A pipette's thumb stroke needs a clear first stop and, 4 mm further, a second one, and this sliding part on the 2.85 mm steel piston makes both. Heights count from the ends of six ribs in the handle, 1.3 mm wide and 10.8 mm apart inside, against which it rests: the piston's sleeve must meet it at +5 mm, a fixed sleeve waits at −12 mm, and the bore round it is 12.8 mm, narrowing to 10.4 mm below −6 mm. A return spring (9 mm outside, 0.6 mm wire) stands on it, and a blow-out spring (9 mm outside, 1 mm wire, 25 mm free, 2.44 N/mm) pushes it up from a seat at −19.7 mm with at least 16 N; a careless thumb loads it with 40 N, both springs must stay attached when the stack is pulled out on the piston, and 50,000 are made a year.

The part is a sleeve with a flange. The flange rests under the ribs, the sleeve's upper end at +5 mm is the first stop, and its lower end at −8 mm leaves the 4 mm to the second.

It is moulded in acetal, which slides dry on the piston and is hard enough for repeated stops. The smallest end face is about 22 mm², so 40 N gives 1.8 MPa.

The flange is 1.5 mm thick. The blow-out spring is then 18.2 mm long and pushes with 6.8 × 2.44 = 16.6 N. After 4 mm of travel the flange is still 0.5 mm above the narrower bore. At 12.6 mm across it covers the ribs and clears the wall by 0.1 mm.

Next to the flange, short spigots of 8.0 and 7.2 mm are 0.2 mm larger than the springs' bores. The end coils grip them, so the stack stays together. Beyond them the sleeve is 7 and 6.5 mm across and leaves the coils free.

The bore tapers from 3.4 to 3.1 mm for the mould. A flat on the flange keeps the gate's stub off the handle's bore.

The model, in CadQuery:

```python
"""Lower positioner. The first stop is its upper end, the second stop its lower end."""

import math
import cadquery as cq

DRAFT = math.tan(math.radians(0.6))
PISTON_D = 2.85
BLOW_OUT = 4
CAGE_BORE = 13
CAGE_Z = -5
FLANGE_H, FIRST_STOP_Z, SECOND_STOP_Z = 1.5, 0, -17
RETURN_SPRING = (0.6, 9, 11, 48)
BLOW_SPRING = (1, 9, 7, 25)
SPRING_GRIP, RETURN_GUIDE_D, BLOW_GUIDE_D, GATE_FLAT_X = 0.2, 7, 6.5, 6


def drafted(d, z0, z):
    """The (radius, z) corner at z of a round of diameter d at z0 that narrows toward z."""
    return (d / 2 - DRAFT * abs(z - z0), z)


def spring_spigot(spring, z, way):
    """A spring's end coil grips it. The part has two, one for each spring, so that both stay on when the stack is pulled out."""
    wire, outer = spring[:2]
    r, end = (outer + SPRING_GRIP) / 2 - wire, z + way * 1.5 * wire
    return [(r, z), (r, end), (r - 0.3, end + way * 0.6)]


top, foot = FIRST_STOP_Z - CAGE_Z, SECOND_STOP_Z + BLOW_OUT - CAGE_Z
return_spigot = spring_spigot(RETURN_SPRING, 0, 1)
blow_spigot = spring_spigot(BLOW_SPRING, -FLANGE_H, -1)

# (radius, z) corners, from the bore's lower end round the outside to its upper end
profile = [
    drafted(PISTON_D + 0.55, foot, foot),
    drafted(BLOW_GUIDE_D, -FLANGE_H, foot),
    drafted(BLOW_GUIDE_D, -FLANGE_H, blow_spigot[-1][1]),
    *reversed(blow_spigot),
    drafted(CAGE_BORE - 0.4, -FLANGE_H, -FLANGE_H),
    drafted(CAGE_BORE - 0.4, -FLANGE_H, 0),
    *return_spigot,
    drafted(RETURN_GUIDE_D, 0, return_spigot[-1][1]),
    drafted(RETURN_GUIDE_D, 0, top),
    drafted(PISTON_D + 0.55, foot, top),
]
positioner = cq.Workplane("XZ").polyline(profile).close().revolve(360, (0, 0, 0), (0, 1, 0))

# keeps the gate's stub off the body's bore
gate_flat = cq.Workplane("XY", origin=(GATE_FLAT_X, 0, 0)).box(
    CAGE_BORE, 2 * CAGE_BORE, 2 * CAGE_BORE, centered=(False, True, True)
)

result = positioner.cut(gate_flat)
```
